- Lifts a racing quadcopter; turns anticlockwise seen from above.
- Diameter 127 mm, three blades, about 100 mm of pitch.
- Datum: the motor's flat seat, 12 mm across, z up.
- Shaft: ground to 4.98 mm up to z = 5.5, then M5 thread to z = 13.5.
- A lock nut 5.5 mm high, with a flange 10.5 mm across, clamps the hub and needs its full thread.
- The next propeller's centre is 152 mm away.
- Load: 15 N of thrust at 31,000 rpm. It also strikes grass and gates, and should bend before it shatters.
- Replaced often, so it must be cheap.
- Outdoors; 4,000 a year of this hand.

Polycarbonate is tough enough to bend in a strike, and moulding makes a cheap spare with the twist built in.

At 31,000 rpm the outer blade, about 1.07 g centred at 32 mm radius, pulls 360 N. The section at 11 mm radius is about 26 mm², so the tension is 14 MPa; thrust adds bending. For this the blade is 2.6 mm thick there and flares to about 4 mm at the hub. It thins to 1.1 mm at the tip. Edges stay 0.7 mm thick or more, so the mould fills.

At 47 mm radius the blade rises 3.9 mm over an 11.7 mm chord, a pitch of 98 mm.

The hub is 7 mm high, so the nut ends 1 mm below the shaft's top. The lowest 3 mm of the bore has no draft and centres on the ground seat; the rest opens by 0.6 degrees. Six blind holes underneath thin the hub's thick wall.

The model, in CadQuery:

```python
"""Propeller CCW."""

import cadquery as cq
from math import radians, sqrt, tan

PROP_SHAFT = 5
HUB_D, HUB_H, HUB_BORE, HUB_DRAFT, BLADES = 13.2, 7, PROP_SHAFT, 1.2, 3
HUB_LAND, BORE_DRAFT = 3, 0.6  # the lower end of the bore has no draft: it centres the propeller on the ground seat
HUB_CORES = (6, 4.5, 1.5, 5.4)  # lightening holes underneath: count, radius, diameter, depth
ROOT = [  # radius; leading and trailing edge across; their heights; thickness in the middle and at the edges
    (2, 5.6, -4.8, 5.1, 1.7, 4.4, 2.8), (6.2, 5.5, -4.8, 5.1, 1.7, 4.4, 3), (7, 5.2, -4.6, 5.2, 1.6, 3.6, 2.3),
    (8.5, 5.4, -4.7, 5.4, 1.4, 3.1, 1.7), (11, 6.2, -5.4, 5.8, 1, 2.6, 1.2)]
BLADE = [
    (15, 7.8, -6.8, 6.3, 0.6, 2.1, 0.9), (22, 9.2, -6.4, 6.6, 0.5, 1.7, 0.7), (30, 10, -5.1, 6.6, 0.9, 1.5, 0.7),
    (39, 10, -3.6, 6.5, 1.7, 1.4, 0.7), (47, 9.4, -2.3, 6.3, 2.4, 1.3, 0.7), (54, 8.1, -1.2, 6.1, 3, 1.3, 0.7),
    (59, 6.6, -0.5, 5.8, 3.4, 1.3, 0.7), (62, 4.7, -0.1, 5.3, 3.6, 1.2, 0.7), (63.5, 2.3, 0.2, 4.5, 3.7, 1.1, 0.7)]
CAMBER = 0.04


def turned(profile):
    """A solid of revolution about z from points (radius, z)."""
    return cq.Workplane("XZ").polyline(profile).close().revolve(360, (0, 0, 0), (0, 1, 0))


def blade_line(row, share):
    """The point (across, height) of a section's mean line at a share of the chord from the leading edge."""
    _, lead, trail, high, low, *_ = row
    return lead + (trail - lead) * share, high + (low - high) * share + 4 * CAMBER * (lead - trail) * share * (1 - share)


def blade_reach(row, across):
    """How far out along the blade a point of a section lies; the sections of the root's blend are wrapped round the hub."""
    return sqrt(row[0] ** 2 - across ** 2) if row in ROOT[1:] else row[0]


def blade_section(row, sense):
    shares, fullness, (thick, edge) = [0, 0.12, 0.3, 0.55, 0.8, 1], (0, 0.78, 1, 0.95, 0.68, 0), row[5:]
    line = [(*blade_line(row, s), (edge + (thick - edge) * f) / 2) for s, f in zip(shares, fullness)]
    upper, lower = ([cq.Vector(blade_reach(row, y), sense * y, z + side * t) for y, z, t in line] for side in (1, -1))
    return cq.Wire.assembleEdges([
        cq.Edge.makeSpline(upper, parameters=shares),
        cq.Edge.makeLine(upper[-1], lower[-1]),
        cq.Edge.makeSpline(lower[::-1], parameters=[1 - s for s in shares[::-1]]),
        cq.Edge.makeLine(lower[0], upper[0])])


sense = 1

inside = cq.Workplane("XY").cylinder(3 * HUB_H, HUB_D / 2 - 0.2).rotate((0, 0, 0), (0, 0, 1), 180)
blade = cq.Workplane(obj=cq.Solid.makeLoft([blade_section(row, sense) for row in ROOT + BLADE])).cut(inside)

count, radius, d, depth = HUB_CORES
result = turned([(0, 0), (HUB_D / 2, 0), (HUB_D / 2 - HUB_H * tan(radians(HUB_DRAFT)), HUB_H), (0, HUB_H)])
result = result.rotate((0, 0, 0), (0, 0, 1), sense * 195 / BLADES)
for i in range(BLADES):
    result = result.union(blade.rotate((0, 0, 0), (0, 0, 1), i * 360 / BLADES))

result = result.cut(turned([
    (0, 0), (HUB_BORE / 2, 0), (HUB_BORE / 2, HUB_LAND),
    (HUB_BORE / 2 + (HUB_H - HUB_LAND) * tan(radians(BORE_DRAFT)), HUB_H), (0, HUB_H)]))

core = turned([(0, 0), (d / 2, 0), (d / 2 - 0.1, depth), (0, depth)]).translate((radius, 0, 0))
for i in range(count):
    result = result.cut(core.rotate((0, 0, 0), (0, 0, 1), (180 + i * 360) / count))
```
